At the end of a robot's forearm a housing swings in a fork 110 mm wide, whose root is 108 mm behind the swing axis, and holds the motor that turns the tool. From the point where swing and tool axes cross, a reducer's output (70 mm across, twelve M5 threads on 46 mm, a 6 mm pin at radius 29) faces it 41 mm to one side, and its fixed case stands 0.5 mm out of the fork's cheek into the gap; a hollow pivot with an 80 mm flange and six M4 screws on 68 mm seats 45 mm to the other; and in front a nosepiece with sixteen M4 screws on 93 mm seats at 84 mm, its 82 mm spigot reaching back to 59 mm. The motor, 60 mm square, extends from there to 42 mm behind the crossing, with sockets 35 mm off its axis that must be plugged in from the pivot's side after fitting. To set the swing to zero, a 6 mm key must pass through a slot in the fork's cheek on the reducer's side, open to the front from 65 mm ahead of the swing axis, into the housing; peaks reach 204 N m, the setting is wet, and output is 300 a year.

The housing is a short barrel across the fork with a round snout forward, hollow enough for a motor. It hangs at the far end of the arm, where every gram loads the other joints, so it is aluminium. Sand casting A356 over a core forms the hollow without milling it from solid.

The barrel is 107 mm wide, 1.5 mm clear of the fork on each side and 1 mm clear of the reducer's case, and about 61 mm in radius, well inside the root. Its round wall is 6 to 7 mm thick.

On the reducer side the output sits in a 12.5 mm deep recess. The twelve M5 heads bear inside the housing, with 5 mm of metal under them. They are reached through a 57 mm opening opposite, just wider than the 54.5 mm over the heads. The same opening lets the motor's plugs in before the pivot closes it.

The three seats are milled: output, pivot and nose. The snout is 104 mm across, to give the sixteen M4 threads metal outside the 82 mm bore. A rib on its reducer side carries the key's slot, 6 mm wide and 4.5 mm deep.

The part in CadQuery (millimetres):

```python
"""Wrist housing."""

import math
import cadquery as cq

DRAFT = 1.5
OVAL_FRONT_R = 65
BARREL_R, BARREL_HALF, WRIST_R, NOSE_X = 60, 53.5, 52, -84
OUTPUT5_Y = -41
MOTOR6_X = -59
WRIST_NEAR = -32.5
WRIST_FAR = 38
WRIST_BORE = 82
WRIST_MOUTH_D = 57
TRUNNION_Y = 45
TRUNNION_D = 80
ZERO_WIDE = 6                           # a key this thick drops into both slots of a joint when it stands at zero
DRILL_POINT = 140
OUTPUT5_D = 70
LEAD = 0.5                              # lead-in chamfer


def across(y):
    """A workplane square to the barrel; its normal is -y."""
    return cq.Workplane("XZ", origin=(0, y, 0))


# the skin: a barrel drafted both ways from its middle, and the nose
barrel = across(0).circle(BARREL_R + 1).extrude(BARREL_HALF, both=True, taper=DRAFT)
nose = (
    cq.Workplane("XY")
    .polyline([(0, 0), (0, WRIST_R - 2), (NOSE_X + 12, WRIST_R), (NOSE_X, WRIST_R), (NOSE_X, 0)])
    .close()
    .revolve(360, (0, 0, 0), (1, 0, 0))
)
# a rib for the zero slot
rib = (
    across(0)
    .center(NOSE_X + 20, 0)
    .placeSketch(cq.Sketch().rect(50, 18).vertices().fillet(2))
    .extrude(BARREL_HALF, taper=DRAFT)
)
beyond_nose = cq.Workplane("YZ", origin=(NOSE_X, 0, 0)).rect(200, 200).extrude(-20)
wrist = barrel.union(nose).union(rib).cut(beyond_nose)

# the room inside
room_long = WRIST_FAR - WRIST_NEAR
room = (
    cq.Workplane("YZ")
    .circle(WRIST_BORE / 2 + 0.5)
    .extrude(MOTOR6_X - 1)
    .intersect(across(WRIST_NEAR).rect(200, 200).extrude(-room_long))
    .union(across(WRIST_NEAR).circle(BARREL_R - 6).extrude(-room_long))
)
wrist = wrist.cut(room)

# the reducer's output seat, with its screws and dowel
output_r = OUTPUT5_D / 2
output_seat = (
    cq.Workplane("XY")
    .polyline([
        (0, -BARREL_HALF), (output_r + LEAD, -BARREL_HALF), (output_r, -BARREL_HALF + LEAD),
        (output_r, OUTPUT5_Y), (0, OUTPUT5_Y),
    ])
    .close()
    .revolve(360, (0, 0, 0), (0, 1, 0))
)
floor = WRIST_NEAR - OUTPUT5_Y
output_holes = across(OUTPUT5_Y).polarArray(46 / 2, 15, 360, 12).circle(5.5 / 2).extrude(-floor)
output_sinks = across(WRIST_NEAR).polarArray(46 / 2, 15, 360, 12).circle(9.5 / 2).extrude(floor - 5)
dowel_hole = across(OUTPUT5_Y).center(0, 29).circle(6 / 2).extrude(-floor)
wrist = wrist.cut(output_seat).cut(output_holes).cut(output_sinks).cut(dowel_hole)

# the trunnion's seat and the mouth behind it
trunnion_r, mouth_r = TRUNNION_D / 2, WRIST_MOUTH_D / 2
trunnion_seat = (
    cq.Workplane("XY")
    .polyline([
        (0, BARREL_HALF), (trunnion_r + LEAD, BARREL_HALF), (trunnion_r, BARREL_HALF - LEAD),
        (trunnion_r, TRUNNION_Y), (mouth_r + LEAD, TRUNNION_Y), (mouth_r, TRUNNION_Y - LEAD),
        (mouth_r, WRIST_FAR - 1), (0, WRIST_FAR - 1),
    ])
    .close()
    .revolve(360, (0, 0, 0), (0, 1, 0))
)
trunnion_taps = across(TRUNNION_Y).polarArray(68 / 2, 30, 360, 6).circle(4 / 2).extrude(TRUNNION_Y - WRIST_FAR)
wrist = wrist.cut(trunnion_seat).cut(trunnion_taps)

# the nose bore and its tapped holes
bore_r = WRIST_BORE / 2
nose_bore = (
    cq.Workplane("XY")
    .polyline([
        (NOSE_X, 0), (NOSE_X, bore_r + LEAD), (NOSE_X + LEAD, bore_r),
        (MOTOR6_X + 1, bore_r), (MOTOR6_X + 1, 0),
    ])
    .close()
    .revolve(360, (0, 0, 0), (1, 0, 0))
)
tap_r, core_r = 4 / 2, 3.3 / 2
tap_depth = 25 - 15 + 2 * 0.7
drill_depth = tap_depth + 3 * 0.7
tap = (
    cq.Workplane("XZ")
    .polyline([
        (0, 0), (tap_r, 0), (tap_r, tap_depth), (core_r, tap_depth), (core_r, drill_depth),
        (0, drill_depth + core_r / math.tan(math.radians(DRILL_POINT / 2))),
    ])
    .close()
    .revolve(360, (0, 0, 0), (0, 1, 0))
    .val()
)
nose_taps = (
    cq.Workplane("YZ", origin=(NOSE_X, 0, 0))
    .polarArray(93 / 2, 11.25, 360, 16)
    .eachpoint(lambda loc: tap.moved(loc), useLocalCoordinates=True)
)
wrist = wrist.cut(nose_bore).cut(nose_taps)

# the zero slot, open at the nose
slot_start, slot_end = OVAL_FRONT_R - 2, -NOSE_X + ZERO_WIDE
zero_slot = (
    across(-BARREL_HALF)
    .center(-(slot_start + slot_end) / 2, 0)
    .slot2D(slot_end - slot_start, ZERO_WIDE)
    .extrude(-4.5)
)

result = wrist.cut(zero_slot)
```
